- Stiffens a pair of pivot lugs on the welded mild steel frame of a warehouse robot. A swinging rocker arm hangs on a pin between the lugs.
- Datum: the side face of a frame rail, with x running outward, and the top of the 10 mm base plate.
- The lugs are 10 mm plates at x = 2.5 to 12.5 and 102.5 to 112.5. Their front ends are welded to a cross rib. Their rear ends are free, upright edges 42 mm high, all in one plane.
- A slot in the base plate, 30.8 x 10.8 mm, is centred at x = 42.
- The rocker arm passes over at x = 69.5 to 89.5. Its underside is 24 mm above the plate when level and 21.7 mm at full swing. It must never touch.
- Load: 1.9 kN sideways at the pin, 57 mm above the plate.
- Indoors; 400 a year.

The sideways load bends the lugs over their thin direction. The rib holds their front ends, so the free rear edges are what needs tying. One upright plate across both edges, run on to the rail's face, does that: 112.5 mm long, 30 mm high and 10 mm thick like its neighbours.

The frame is welded mild steel, so this is S235, laser-cut, welded to rail, lugs and base plate, and coated with the frame. A 30 mm tab, 8 mm deep, drops into the base plate's slot and places the piece without a jig; it stays inside the 10 mm plate.

At 30 mm the plate would foul the rocker arm. A notch 30 mm wide and 12 mm deep leaves 18 mm of height under it. That gives 5 mm on each side of the arm and 21.7 - 18 = 3.7 mm below it at full swing. The notch has 5 mm corner radii, so that no sharp corner starts a crack.

CAD program (build123d, mm):

```python
"""Lug tie, drawn lying flat. x runs outward from the rail's face, y up from the top of the base plate; z = 0 is the middle of its thickness."""

from build123d import *

RIB_T = 10
TAB_L = 30
TAB_H = 8
RAIL_X = 187.5
RAIL_W = 20
RAIL_GAP = 2.5
TIE_H = 30
TIE_NOTCH = 12
TIE_TAB = 42
BUSH_WALL = 1.5
BOSS_L = 86
LUG_GAP = BOSS_L + 2 * BUSH_WALL + 1
LUG_FACE = LUG_GAP / 2 + RIB_T
BOSS_X = RAIL_X + RAIL_W / 2 + RAIL_GAP + LUG_FACE
ARM_T = 20
ROCKER_X = 277
CUT = Mode.SUBTRACT


def tabs(places, length=TAB_L):
    """Locating tabs under the tie's lower edge, in its sketch."""
    with Locations(*[(x, -TAB_H / 2) for x in places]):
        Rectangle(length, TAB_H)


start = RAIL_X + RAIL_W / 2
with BuildPart() as tie:
    with BuildSketch():
        Rectangle(BOSS_X + LUG_FACE - start, TIE_H, align=Align.MIN)
        with Locations((ROCKER_X - start, TIE_H)):
            RectangleRounded(ARM_T + 10, 2 * TIE_NOTCH, 5, mode=CUT)
        tabs([TIE_TAB])
    extrude(amount=RIB_T / 2, both=True)

result = tie.part
```
